A microscope's condenser is raised and lowered by a knob on its carrier. The carrier climbs this fixed rail. Datum: x from the middle plane, y back from the optical axis, z up from the bench.

- The rail stands on a flat face at y = 47, which begins at z = 64.3.
- Aluminium carrier: z = 69 to 112, moving 1 mm down and 6 mm up. Its guide is 20 mm wide at y = 43, narrows toward y = 47 with 76° flanks, and has an adjustable gib.
- A groove in the carrier, 6 mm wide with its floor at y = 41, leaves room for teeth.
- Pinion in the carrier: module 0.5, 13 teeth, shift +0.3, axis across the instrument at y = 38.7, z = 88.
- A 3 mm pin in the carrier at x = 6.2, z = 78 reaches back to y = 44.8. It must end the travel both ways.
- Allow 5 N for condenser and carrier.
- Make 20,000 a year.

Guide, rack and travel stop are combined in one piece, which saves a separate rack and its alignment. It is milled from brass flat bar, because an aluminium rail would gall on the aluminium carrier, and brass teeth mill cleanly. It is then nickel-plated.

The dovetail runs from z = 64.5 to 119. The carrier sweeps z = 68 to 118, so it is guided over its full 43 mm everywhere.

The pinion puts the pitch line at 38.7 + 3.4 = 42.1 mm. The teeth are therefore cut in a rib 5 mm wide that stands 1.4 mm proud of the sliding face. Their roots stay 0.28 mm in front of that face, so the rack cutter never marks it. Ten gaps cover the 7 mm travel with over 3 mm to spare at each end.

A slot 4 mm wide and 10 mm long lets the 3 mm pin move exactly 7 mm. Two M3 screws hold the rail. Their heads are countersunk, since the carrier slides over them.

The model, in CadQuery:

```python
"""Condenser rail."""

import cadquery as cq
from math import pi, radians, tan

MODULE, BACKLASH = 0.5, 0.05
PINION_TEETH, PINION_SHIFT = 13, 0.3
MESH = MODULE * (PINION_TEETH / 2 + PINION_SHIFT)
CARRIAGE_Z = 64
CARRIAGE_Y = 47
RAIL_HALF, RAIL_WIDE, RAIL_NARROW, RAIL_FLANK = 10, 43, CARRIAGE_Y, 76  # half width at the level "wide"
RAIL_TOP, RIB = 119, (2.5, 82, 100)
LIFT_Y, LIFT_Z, LIFT_TRAVEL, LIFT_PIN = 38.7, 88, (-1, 6), (6.2, 78)  # travel down and up from the carrier's height in the brief; the pin's x and z at that height
RACK_Y, RACK_FIRST, RACK_LAST = LIFT_Y + MESH, -3, 6  # gaps are counted from the one at LIFT_Z
RAIL_BOLTS = [(0, z) for z in (69, 109)]


def half_width(level):
    return RAIL_HALF - abs(level - RAIL_WIDE) / tan(radians(RAIL_FLANK))


def dovetail():
    """Corners (across, level) of a dovetail."""
    return [(s * half_width(level), level) for s, level in ((-1, RAIL_WIDE), (1, RAIL_WIDE), (1, RAIL_NARROW), (-1, RAIL_NARROW))]


def rack_gaps():
    half = lambda v: pi * MODULE / 4 + BACKLASH / 2 + v * tan(radians(20))
    corners = [(s * half(v), v) for s, v in ((-1, -1.25 * MODULE), (1, -1.25 * MODULE), (1, 1.1 * MODULE), (-1, 1.1 * MODULE))]
    gaps = cq.Workplane(cq.Plane(origin=(0, RACK_Y, LIFT_Z), xDir=(0, 0, 1), normal=(1, 0, 0)))
    for k in range(RACK_FIRST, RACK_LAST + 1):
        gaps = gaps.polyline([(u + k * pi * MODULE, v) for u, v in corners]).close()
    return gaps.extrude(6, both=True)


rail = (
    cq.Workplane("XY", origin=(0, 0, CARRIAGE_Z + 0.5))
    .polyline(dovetail()).close()
    .extrude(RAIL_TOP - CARRIAGE_Z - 0.5)
)

rib_foot = RACK_Y - MODULE
rib = (
    cq.Workplane("XY", origin=(0, rib_foot, RIB[1]))
    .box(2 * RIB[0], RAIL_WIDE - rib_foot, RIB[2] - RIB[1], centered=(True, False, False))
)

low, high = LIFT_TRAVEL
pin_slot = (
    cq.Workplane("ZX", origin=(0, RAIL_WIDE, 0))
    .center(LIFT_PIN[1] + (low + high) / 2, LIFT_PIN[0])
    .slot2D(high - low - 1 + 4, 4)
    .extrude(2.2)
)

result = (
    rail.union(rib)
    .cut(rack_gaps())
    .cut(pin_slot)
    .copyWorkplane(cq.Workplane("XZ", origin=(0, RAIL_WIDE, 0)))
    .pushPoints(RAIL_BOLTS)
    .cskHole(3.4, 6.9, 90)
)
```
